The hub joins a compass needle to its jewel bearing. Heights are from the needle's upper face: the needle is 0.5 mm thick with a 4.4 mm hole, and a 0.96 mm pivot wire comes up through it to a point at 2.0 mm; the jewel is 3 mm across and 1.5 high, with a cup 0.8 mm deep in its lower face; and the glass is at 3.5 mm. When the case shuts, a flat ring with a 2.8 mm hole, set 0.6 mm off the axis, pushes the hub up with about 0.2 N until it stops on the glass, a rise of at least 0.5 mm. It works dry under glass, weight matters, and the volume is 1,500 a year.

The jewel's cup must meet the point at 2.0 mm, so its seat is at 1.2. The pocket, 3.05 mm across and 1.5 deep, opens from the top, where the jewel drops in and ends flush. A 1.6 mm bore below leaves 0.32 mm round the wire. With the bearing this high, the needle hangs below it and stays level.

At 2.7 mm tall the hub can rise 0.8 mm to the glass. The 6 mm body gives the needle a flat shoulder, and its top is coned to 3.6 mm. A shallow groove runs round the side.

It is turned from C260 brass, which is ductile enough to rivet. The 4.2 mm stem starts 1.18 mm long and is spun over under the needle into a head 4.8 mm across and 0.5 thick. That head also spans the off-centre hole in the lifting ring, so the ring can't slip past it.

The model, in CadQuery:

```python
"""Hub. Its stem is spun over under the needle; before that it is a plain tube."""

import cadquery as cq

NEEDLE_T = 0.5
HUB_D, HUB_H, HUB_CONE, HUB_GROOVE = 6, 2.7, (3.6, 0.8), (0.5, 1.3, 5.2)
HUB_STEM_D, HUB_HEAD_D, HEAD_H = 4.2, 4.8, 0.5
HUB_BORE = 1.6
JEWEL_D = 3
JEWEL_H = 1.5
JEWEL_SEAT_D = JEWEL_D + 0.05

HUB_BLANK_L = NEEDLE_T + HEAD_H * (HUB_HEAD_D**2 - HUB_BORE**2) / (HUB_STEM_D**2 - HUB_BORE**2)
staked = True

r, (low, high, neck) = HUB_D / 2, HUB_GROOVE
hub = (
    cq.Workplane("XZ")
    .polyline([(0, 0), (r, 0), (r, low), (neck / 2, low), (neck / 2, high), (r, high),
               (r, HUB_H - HUB_CONE[1]), (HUB_CONE[0] / 2, HUB_H), (0, HUB_H)])
    .close()
    .revolve(360, (0, 0, 0), (0, 1, 0))
)
stem = cq.Workplane("XY").circle(HUB_STEM_D / 2).extrude(-(NEEDLE_T if staked else HUB_BLANK_L))
hub = hub.union(stem)
if staked:
    head = cq.Workplane("XY", origin=(0, 0, -NEEDLE_T)).circle(HUB_HEAD_D / 2).extrude(-HEAD_H)
    hub = hub.union(head)
hub = (
    hub.faces(">Z")
    .workplane(origin=(0, 0, HUB_H))
    .pushPoints([(0, 0)])
    .cboreHole(HUB_BORE, JEWEL_SEAT_D, JEWEL_H)
)

result = hub
```
